- Carries the weighing pan of a microbalance and can be lifted out with it for cleaning.
- Below: a pillar with a socket 2.05 mm across and 5 mm deep. The stem stands on the socket's floor.
- Above: a pan of stainless foil 0.5 mm thick, with a hub 6 mm across and a 2.1 mm hole. The pan's top must lie 8 mm above the socket's floor, and nothing may stand above it.
- Pan and stem become one piece for good.
- The pan weighs 0.6 g; both together must stay between 0.7 and 1.2 g.
- Load: a filter of 1.5 g. Charge must drain through the stem to the pillar.
- 12 a year, in air at 45 to 50 % humidity.

This is a pin with a collar, turned from stainless bar in one chucking. The material matches the pan, so the two can be spot-welded, and it conducts charge to the pillar.

The shank is 2 mm across. In the socket it has 0.05 mm of play over 5 mm of depth, which lets a 28 mm pan dip by no more than 0.14 mm at its rim.

The collar is 6 mm across, as wide as the pan's hub, and 0.5 mm thick, so foil of the same thickness is welded to it. Its face lies 7.5 mm above the stem's foot; with the foil that makes the 8 mm. A spigot 0.4 mm high centres the pan and ends 0.1 mm below its top.

The volume is 37 mm³, or 0.3 g, which brings both to 0.9 g. The stem is passivated after welding and stays bare.

The part in build123d (millimetres):

```python
"""Pan stem. z = 0 is the collar on which the pan's hub is welded."""

from build123d import *

PAN_T = 0.5
PAN_HUB_D = 6
STEM_D = 2
STEM_L = 8
STEM_SPIGOT = 0.4


def turned(*points):
    """Revolves the outline through (radius, z) points about Z."""
    with BuildSketch(Plane.XZ) as half:
        Polygon(*points, align=None)
    revolve(half.sketch, Axis.Z)


r, foot = STEM_D / 2, PAN_T - STEM_L
with BuildPart() as stem:
    turned((0, foot), (r, foot), (r, -PAN_T), (PAN_HUB_D / 2, -PAN_T), (PAN_HUB_D / 2, 0), (r, 0), (r, STEM_SPIGOT), (0, STEM_SPIGOT))

result = stem.part
```
